Root fitting of a drone's folding rotor arm.
- Datum: arm axis at the mouth of the hinge fork; x outward, y toward the fold, z along the pivot.
- It carries a 40 mm carbon tube on the axis. The rotor lifts with 285 N at x = 583.
- The fork's plates are 45 mm apart. Pivot: 8 mm pin at (-50, 13), in two flanged bushes, 10 mm outside, 9.5 mm long, flange 15 × 1 mm.
- It folds by 124°. Spread, it rests on the fork's face at y = -22.5, between x = -14 and 0. Two 12 × 3 mm rubber buffers must be squeezed there.
- A latch claw 10 mm wide pulls toward the fork on a 5 mm pin at (25, -30), with up to 1,050 N.
- An M4 button-head screw locks the tube at x = 37. It comes in from the latch's side, and its head sits at y = -23.
- Two 5 mm leads and one 3 mm lead run from beside the pivot into the tube.
- Dust, fertiliser, daily washing.
- 4,000 a year.

The fitting sees 285 N × 581 mm = 166 N m where the tube's socket meets the root, on every flight. I forge it in 6061-T6, because a casting's pores would sit in the thin socket wall, and 4,000 a year carry the dies. Hard anodising protects the rubbing faces; the bush seats stay bare.

The socket is 47 mm outside and bored 40.1 mm, which leaves a thin film for adhesive over 79 mm of tube. Even if it carried the whole moment alone, it would see about 35 MPa.

The root is milled to 44.5 mm to swing between the plates. A window 24 mm high, open toward the pivot, lets the leads in from either side. The stop pad is 15 mm long, and the face behind it is relieved by 0.4 mm, so the arm bears at the fork's mouth. Buffer seats 2.4 mm deep leave 0.6 mm of rubber proud. An 11 mm slot between two lugs takes the claw. Eight shallow pockets save weight.

CAD program (FreeCAD, mm):

```python
"""Arm sleeve."""

import FreeCAD as App
import Part
from FreeCAD import Vector
from math import cos, radians, sin, tan

FORK_GAP = 45
FORK_OPEN = 25
STOP_Y = -22.5
LEAD_IN = 0.5
STOP_START, STOP_RELIEF = -14, 0.4             # the spread arm bears on a pad at the fork's mouth
PIVOT = (-50, 13)
BUSH_D = 10
BUSH_FLANGE = 15
BUSH_FACE = FORK_GAP / 2 - 0.08
ROOT_H, ROOT_END, ROOT_HEEL, ROOT_FACE_END, STOP_END = 44.5, -60, -48, 2.5, 1
GATE_X, GATE_H, GATE_R, WAY_D, WAY_END = -40, 24, 3, 30, -47   # cable way through the root; its window is open at the end, where the harness wraps the pin
SOCKET_D, SOCKET_END, SOCKET_BORE = 47, 42, 40.1
TUBE_START = -37
LOCK_X = 37
LOCK_Y = -23
KEEPER = Vector(25, -30, 0)
LATCH_PIN_FIT = 4.97
LUG_R, LUG_H, LUG_GAP = 5.5, 18, 11
BUFFER_X = -7.5
BUFFER_Z = 14
BUFFER_SEAT = (14, 2.4)
SIDES = (-1, 1)
X, Y, Z = Vector(1, 0, 0), Vector(0, 1, 0), Vector(0, 0, 1)


def polar(r, angle):
    return Vector(r * cos(radians(angle)), r * sin(radians(angle)), 0)


def outline(points, y, radius, inset=0):
    """A polygon with rounded corners, from counterclockwise (x, z) points, its sides moved in by the inset."""
    corners = [Vector(px, y, pz) for px, pz in points]
    normals = []
    for a, b in zip(corners, corners[1:] + corners[:1]):
        normals.append(Vector(b.z - a.z, 0, a.x - b.x).normalize())
    arcs = []
    for i, corner in enumerate(corners):
        n1, n2 = normals[i - 1], normals[i]
        centre = corner - (n1 + n2) * ((radius + inset) / (1 + n1.dot(n2)))
        middle = (n1 + n2).normalize()
        arcs.append((centre + n1 * radius, centre + middle * radius, centre + n2 * radius))
    edges = []
    for arc, following in zip(arcs, arcs[1:] + arcs[:1]):
        edges.append(Part.Arc(*arc).toShape())
        edges.append(Part.LineSegment(arc[2], following[0]).toShape())
    return Part.Wire(edges)


def patch(x0, x1, z0, z1):
    return [(x0, z0), (x1, z0), (x1, z1), (x0, z1)]


def prism(points, y0, y1, radius):
    return Part.Face(outline(points, y0, radius)).extrude(Vector(0, y1 - y0, 0))


def tapered(points, y0, y1, radius, taper, inset=0):
    """A drafted block that narrows from y0 to y1."""
    draft = abs(y1 - y0) * tan(radians(taper))
    return Part.makeLoft([outline(points, y0, radius, inset),
                          outline(points, y1, radius - draft, inset + draft)], True, True)


def cell(points, rib, radius, depth, taper):
    """The pocket between ribs whose centre lines run through the points."""
    return tapered(points, FORK_OPEN, FORK_OPEN - depth, radius, taper, rib / 2)


def keeper_lug():
    """Lug for the keeper pin."""
    flank = [KEEPER + polar(LUG_R, angle) for angle in (-175, -5)]
    arc = Part.Arc(flank[0], KEEPER + polar(LUG_R, -90), flank[1]).toShape()
    sides = Part.makePolygon([flank[1], flank[1] + polar(10, 85), flank[0] + polar(10, 95), flank[0]])
    lug = Part.Face(Part.Wire([arc] + sides.Edges)).extrude(Vector(0, 0, 2 * LUG_H))
    lug.translate(Vector(0, 0, -LUG_H))
    # Drafted ends
    y0, y1 = LOCK_Y - 20, LOCK_Y + 10
    h0, h1 = [LUG_H / 2 + (y - LOCK_Y) * tan(radians(3)) for y in (y0, y1)]
    ends = Part.makePolygon([Vector(0, y0, -h0), Vector(0, y1, -h1), Vector(0, y1, h1), Vector(0, y0, h0), Vector(0, y0, -h0)])
    return lug.common(Part.Face(ends).extrude(Vector(60, 0, 0)))


def sleeve_forging():
    half = ROOT_H / 2 + 2.2
    root = tapered(patch(ROOT_END, 2, -half, half), 0, FORK_OPEN, 3, 3)
    heel = tapered(patch(ROOT_HEEL, 2, -half, half), 0, STOP_Y - 2, 3, 3)
    socket = Part.makeCylinder(SOCKET_D / 2, SOCKET_END, Vector(0, 0, 0), X)
    forging = root.fuse(heel).fuse(socket).fuse(keeper_lug()).removeSplitter()
    # Star of eight pockets
    star = [(18, 0), (18, 20), (0, 20), (-18, 20), (-18, 0), (-18, -20), (0, -20), (18, -20)]
    for a, b in zip(star, star[1:] + star[:1]):
        points = [(px - 20, pz) for px, pz in (a, b, (0, 0))]
        forging = forging.cut(cell(points, 3, 1.5, 3, 7))
    return forging


part = sleeve_forging()
for up in SIDES:
    face_z = ROOT_H / 2 if up > 0 else -ROOT_H / 2 - 5
    part = part.cut(Part.makeBox(ROOT_FACE_END - ROOT_END + 5, 60, 5, Vector(ROOT_END - 5, -30, face_z)))
    seat = Vector(*PIVOT, up * (BUSH_FACE - 1))
    part = part.cut(Part.makeCylinder(BUSH_FLANGE / 2 + 0.5, 2, seat, Z * up))
    part = part.cut(Part.makeCone(BUSH_D / 2 + LEAD_IN, BUSH_D / 2, LEAD_IN, seat, Z * -up))
for end, relief in ((STOP_END, 0), (STOP_START, STOP_RELIEF)):
    part = part.cut(Part.makeBox(end - ROOT_END, 30, 60, Vector(ROOT_END, STOP_Y + relief - 30, -30)))
part = part.cut(Part.makeCylinder(BUSH_D / 2, 60, Vector(*PIVOT, -30)))

# Tube seat and cable way
r = SOCKET_BORE / 2
bore = [(WAY_END, 0), (WAY_END, WAY_D / 2), (TUBE_START, WAY_D / 2), (TUBE_START, r), (SOCKET_END - 0.6, r), (SOCKET_END, r + 0.6), (SOCKET_END, 0), (WAY_END, 0)]
profile = Part.Face(Part.makePolygon([Vector(px, py, 0) for px, py in bore]))
part = part.cut(profile.revolve(Vector(0, 0, 0), X, 360))
part = part.cut(prism(patch(ROOT_END - 20, GATE_X, -GATE_H / 2, GATE_H / 2), -30, 30, GATE_R))

# Slot for the claw, whose floor runs on as the lock screw's seat; keeper pin and buffers
part = part.cut(prism(patch(STOP_START, SOCKET_END + LUG_GAP, -LUG_GAP / 2, LUG_GAP / 2), LOCK_Y, LOCK_Y - 20, 5))
part = part.cut(Part.makeCylinder(LATCH_PIN_FIT / 2, 60, KEEPER - Z * 30))
for up in SIDES:
    part = part.cut(Part.makeCylinder(BUFFER_SEAT[0] / 2, 5, Vector(BUFFER_X, STOP_Y + BUFFER_SEAT[1], up * BUFFER_Z), Y * -1))
part = part.cut(Part.makeCylinder(2.25, 10, Vector(LOCK_X, LOCK_Y - 5, 0), Y))

result = part.removeSplitter()
Part.show(result)
```
